A spring toggle bolt for hollow walls needs the piece that joins its rod to its two folding wings; 1,000,000 are wanted a year. The M3 x 0.5 rod crosses the hinge line at right angles, and that crossing is the datum. Along the hinge line, on both sides, lie an inner ear from 3.35 to 4.35 mm and an outer ear from 4.55 to 5.55 mm, all with 5.1 mm holes, the outer ones countersunk from outside to 6 mm at 120 degrees. Between the rod and each inner ear sits a loose spring coil of 0.35 mm wire, 6.85 mm inside, which needs 1.6 mm of length when wound and must stay off the rod. The spring pulls both coils away from the wings' backs. The piece is pushed in sideways through ears and coils, must then stay in without riveting, and passes 200 N from rod to ears, while the wings pull it opposite ways with 500 N each, indoors.

Hinge line and rod cross, so one round pin has to be both hinge and nut. It is headed from C10C wire, then grooved between rolls, cross-drilled, tapped, tumbled and zinc plated.

The pin is 4.95 mm thick, for 0.15 mm of play in the ears, which press on it with about 50 to 70 MPa. At 12.1 mm long it stands 0.5 mm proud of each outer ear, so the 0.4 mm rounding of its ends lies outside the bearing.

A groove 1.65 mm wide on each side takes a coil. The 3.4 mm waist left between the grooves keeps the wire off the 3 mm thread. The grooves are 0.325 mm deep: with the wings open, the spring pulls the coils into them, and they hold the pin in place even with the rod out.

Across the round pin the thread is still 3.9 mm long at its shortest, more than one diameter. A small 90 degree countersink leads the rod in from one side.

The part in FreeCAD (millimetres):

```python
"""Trunnion nut."""

import FreeCAD as App
import Part
from FreeCAD import Vector

THREAD = 3
SHEET = 1
EAR_HOLE = 5.1
INNER_WIDTH, EAR_PLAY = 8.7, 0.2  # the ears stay free though the flanges spring out of square
OUTER_WIDTH = INNER_WIDTH + 2 * (SHEET + EAR_PLAY)
PIVOT_PLAY, PROUD, END_ROUND = 0.15, 0.5, 0.4  # each plain end stands proud of its ear
TRUNNION, NUT_LENGTH = EAR_HOLE - PIVOT_PLAY, OUTER_WIDTH + 2 * PROUD
WAIST, GROOVE_D = 3.4, 4.3  # a groove on each side keeps a coil off the thread, and the coils keep the nut in
GROOVE_WIDTH = (INNER_WIDTH - WAIST) / 2 - SHEET  # out to the inner ear
WIRE = 0.35
MOUTH = 3.2  # countersink where the rod enters the nut


def round_rims(shape, radius):
    """Fillet every circular edge."""
    rims = [edge for edge in shape.Edges if isinstance(edge.Curve, Part.Circle)]
    return shape.makeFillet(radius, rims)


def trunnion():
    """The plain pin."""
    pin = Part.makeCylinder(TRUNNION / 2, NUT_LENGTH, Vector(0, 0, -NUT_LENGTH / 2))
    return round_rims(pin, END_ROUND)


def groove(z):
    """The ring to cut away, centred at height z."""
    base = Vector(0, 0, z - GROOVE_WIDTH / 2)
    outer = Part.makeCylinder(TRUNNION - GROOVE_D / 2, GROOVE_WIDTH, base)
    inner = Part.makeCylinder(GROOVE_D / 2, GROOVE_WIDTH, base)
    return round_rims(outer.cut(inner), WIRE / 2)


groove_z = (WAIST + GROOVE_WIDTH) / 2

hole = Part.makeCylinder(THREAD / 2, 2 * TRUNNION, Vector(-TRUNNION, 0, 0), Vector(1, 0, 0))
# 90 degree countersink, turned to keep the cone's seam off the rim of the hole
mouth = Part.makeCone(0, MOUTH, MOUTH, Vector((TRUNNION - MOUTH) / 2, 0, 0), Vector(1, 0, 0))
mouth.rotate(Vector(0, 0, 0), Vector(1, 0, 0), 90)

result = trunnion().cut(groove(-groove_z)).cut(groove(groove_z)).cut(hole).cut(mouth)
Part.show(result)
```
